- Holds the upper edge of a vehicle's plastic side panel to the frame, near one end of the panel.
- Datum: an M6 screw that enters a 40 mm wide frame tube from below, at the middle of its underside.
- The panel's inner face is upright, 62 mm outboard of the screw.
- The panel is ABS, fixed at its middle, 392 mm along the vehicle from here. Heat moves it up to 1.3 mm each way, and it must not buckle.
- It must not move in or out.
- No screw or mark may show on the panel's outside.
- Rain and dust; only hand pressure and the panel's weight as load.
- 600 a year.

The panel has to slide lengthwise and stay put sideways, which asks for a slot. It is 18 x 10 mm, long side along the vehicle. A 9 mm sleeve round the screw, 2 mm long, takes the clamping force, so the bracket stays free to move by 4.5 mm each way. The sleeve needs a rubber-faced flange of 22 mm to hold the bracket up, as a button head of 10.5 mm barely spans the slot. Heat uses 1.3 of the 4.5 mm; the rest takes up errors in fitting. Across, only 0.5 mm of play is left each way.

Since nothing may show outside, the bracket is bonded to the panel. Its base lies against the tube's underside and ends in a flange bent down by 90°, 40 mm wide with 16 mm of straight face. The flange's outer face stands 61.9 mm from the screw, which leaves 0.1 mm for adhesive.

Aluminium, 2 mm thick, is stiff enough for hand loads and doesn't rust behind the skin. It is laser cut with one bend.

The model, in build123d:

```python
"""Slide bracket. The origin lies on the screw's axis in the base's lower face, 2 below the tube's underside; x runs along the vehicle, y outboard, z up."""

import math
from typing import NamedTuple
from build123d import *

WALL = 3
HALF_W = 510
BRACKET_SLOT = (18, 10)
GLUE = 0.1
RAIL_X = 445
SKIN_BRACKET_T = 2
BEND_R = 4
CUT = Mode.SUBTRACT
UP = (0, 0, 1)
LEFT = (1, 0, 0)
RIGHT = (-1, 0, 0)


def sin(degrees):
    return math.sin(math.radians(degrees))


def facing(point, way, x_dir=None):
    """The place at point whose z looks along way."""
    return Location(Plane(tuple(point), x_dir=x_dir, z_dir=tuple(way)))


def way_of(place, local=UP):
    """Where a direction of a placed piece points."""
    return tuple(round(v, 6) for v in (place * Pos(local)).position - place.position)


def point_of(place, local=(0, 0, 0)):
    return tuple(round(v, 3) for v in (place * Pos(tuple(local))).position)


def rod(d, start, end, place=Location()):
    """A cylinder along the z of place."""
    return place * Solid.make_cylinder(d / 2, end - start, Plane((0, 0, start)))


def outline(points):
    """A face through (x, y) or (x, y, corner radius)."""
    with BuildSketch(mode=Mode.PRIVATE) as sketch:
        ring = [p[:2] for p in points]
        clockwise = sum((b[0] - a[0]) * (b[1] + a[1]) for a, b in zip(ring, ring[1:] + ring[:1])) > 0
        Polygon(*(ring[::-1] if clockwise else ring), align=None)
        for x, y, radius in (p for p in points if len(p) > 2 and p[2]):
            fillet(sketch.vertices().sort_by_distance((x, y, 0))[0], radius)
    return sketch.sketch


def stadium(width, height):
    with BuildSketch(mode=Mode.PRIVATE) as sketch:
        SlotOverall(max(width, height), min(width, height), rotation=0 if width > height else 90)
    return sketch.sketch


def turned(profile):
    """A round piece about z from its half section, (radius, z) or (radius, z, corner radius)."""
    with BuildPart(mode=Mode.PRIVATE) as part:
        revolve(Plane.XZ * outline(profile), Axis.Z)
    return part.part


PITCH = {3: 0.5, 4: 0.7, 5: 0.8, 6: 1, 8: 1.25, 10: 1.5, 12: 1.75}


def cut_holes(holes):
    for hole in holes:
        r, core = hole.d / 2, (hole.d - PITCH[hole.d]) / 2 if hole.tapped else hole.d / 2
        floor = hole.depth + (3 * PITCH[hole.d] if hole.tapped else 0)
        point = [(r, -hole.depth), (core, -hole.depth), (core, -floor)] if hole.tapped else [(r, -floor)]
        add(rod(hole.d, -hole.depth - 0.5, 1, hole.place) if hole.through else hole.place * turned([(0, 1), (r, 1), *point, (0, -floor - 0.6 * core)]), mode=CUT)


class Flange(NamedTuple):
    """Bent up (or down, if negative) from the edge a to b, which has the base on its left. Its face counts x from the edge's middle toward a, y from the bend's end."""
    a: tuple
    b: tuple
    angle: float
    face: Sketch


class Sheet(NamedTuple):
    face: Sketch
    t: float
    flanges: list = ()
    r: float = BEND_R
    holes: list = ()  # drilled after cutting


def edge_place(flange):
    a, b = Vector(flange.a), Vector(flange.b)
    return facing((a + b) / 2, UP, tuple(a - b))


def flange_place(spec, flange):
    axis_z = spec.t + spec.r if flange.angle > 0 else -spec.r
    return edge_place(flange) * Pos(0, 0, axis_z) * Rot(flange.angle, 0, 0) * Pos(0, 0, -axis_z)


def pierced(face, *holes):
    """A face less its holes: (diameter or cut-out, [centres]) each."""
    with BuildSketch(mode=Mode.PRIVATE) as sketch:
        add(face)
        for shape, centres in holes:
            with Locations(*centres):
                add(shape, mode=CUT) if isinstance(shape, Sketch) else Circle(shape / 2, mode=CUT)
    return sketch.sketch


def tab(width, length, radius=3):
    return outline([(-width / 2, 0), (width / 2, 0), (width / 2, length, radius), (-width / 2, length, radius)])


BRACKET_REACH = HALF_W - WALL - GLUE - RAIL_X


def skin_bracket(width, reach, holes, angle, leg, slot=(7, 17), r=2):
    """Its flange is bonded to the skin; its base, with y outward from the screws, lies on the frame."""
    edge = round(reach - (r + SKIN_BRACKET_T) / sin(abs(angle)), 2)
    base = pierced(outline([(-width / 2, edge), (-width / 2, -16, 4), (width / 2, -16, 4), (width / 2, edge)]), (stadium(*slot), holes))
    return Sheet(base, SKIN_BRACKET_T, [Flange((width / 2, edge), (-width / 2, edge), angle, tab(width, leg))], r)


SLIDE_BRACKET = skin_bracket(40, BRACKET_REACH, [(0, 0)], -90, 16, BRACKET_SLOT)
spec = SLIDE_BRACKET

with BuildPart() as part:
    extrude(spec.face, spec.t, dir=UP)
    for flange in spec.flanges:
        edge, bent, width = edge_place(flange), flange_place(spec, flange), math.dist(flange.a, flange.b)
        axis = Axis(point_of(edge, (0, 0, spec.t + spec.r if flange.angle > 0 else -spec.r)), way_of(edge, LEFT if flange.angle > 0 else RIGHT))
        revolve(edge * (Plane.XZ * outline([(-width / 2, 0), (width / 2, 0), (width / 2, spec.t), (-width / 2, spec.t)])), axis, abs(flange.angle))
        add(bent * Solid.extrude(flange.face.face(), (0, 0, spec.t)))
    cut_holes(spec.holes)

result = part.part
```
